A robot's round tray platform consists of three 120° segments of 2 mm stainless sheet, 220 mm in radius, whose straight edges stop 0.5 mm short of each seam. The outer edge of each needs stiffening from below and a face that doesn't cut hands. A load of 100 N may rest on a corner. Radial ribs under the straight edges end 217.9 mm from the centre and are 13 mm deep there; they will be joined to this piece. The trays are wiped with damp cloths. With three per robot, 60 are needed each year.

An upright strip is far stiffer than the sheet's own edge. At 2 × 13 mm it has 2 × 13³ / 12 = 366 mm⁴, against 9 mm⁴ for the same strip lying flat. The 13 mm also matches the ribs' ends, so the two finish flush.

The strip is laser-cut from the same 304 as the segment, about 457 mm long, and rolled to an outer radius of 220, flush with the sheet. Its inside at 218 just clears the ribs. It is then welded from below.

Left sharp from the laser, the strip's two lower edges would cut hands, for fingers close round them when someone grips the tray. Both are therefore deburred and rounded to 0.5 mm before the strip is rolled, and so are the short edges that join them at the ends. This takes only 4 of the 366 mm⁴. The upright edges at the ends face a gap of about 1.5 mm, too narrow for a finger, and are just deburred.

It spans 119.6° rather than 120°. Each end thus stays about 0.8 mm from the seam, slightly behind the sheet's edge, and neighbouring rims can't touch before the segments are in place.

CAD program (CadQuery, mm):

```python
"""Platform rim."""

import math
import cadquery as cq

PLATFORM_R = 220
PLATFORM_T = 2
RIM_H, RIM_ANGLE = 13, 119.6
RIM_EDGE = 0.5                              # rounding of the lower edges, where fingers close round them


def polar(radius, angle):
    return radius * math.cos(math.radians(angle)), radius * math.sin(math.radians(angle))


def sector(inner, outer, angle):
    """A ring's part, symmetric about x."""
    return (
        cq.Workplane("XY")
        .moveTo(*polar(outer, -angle / 2))
        .threePointArc((outer, 0), polar(outer, angle / 2))
        .lineTo(*polar(inner, angle / 2))
        .threePointArc((inner, 0), polar(inner, -angle / 2))
        .close()
    )


result = (
    sector(PLATFORM_R - PLATFORM_T, PLATFORM_R, RIM_ANGLE)
    .extrude(RIM_H)
    .faces("<Z")
    .edges()
    .fillet(RIM_EDGE)
)
```
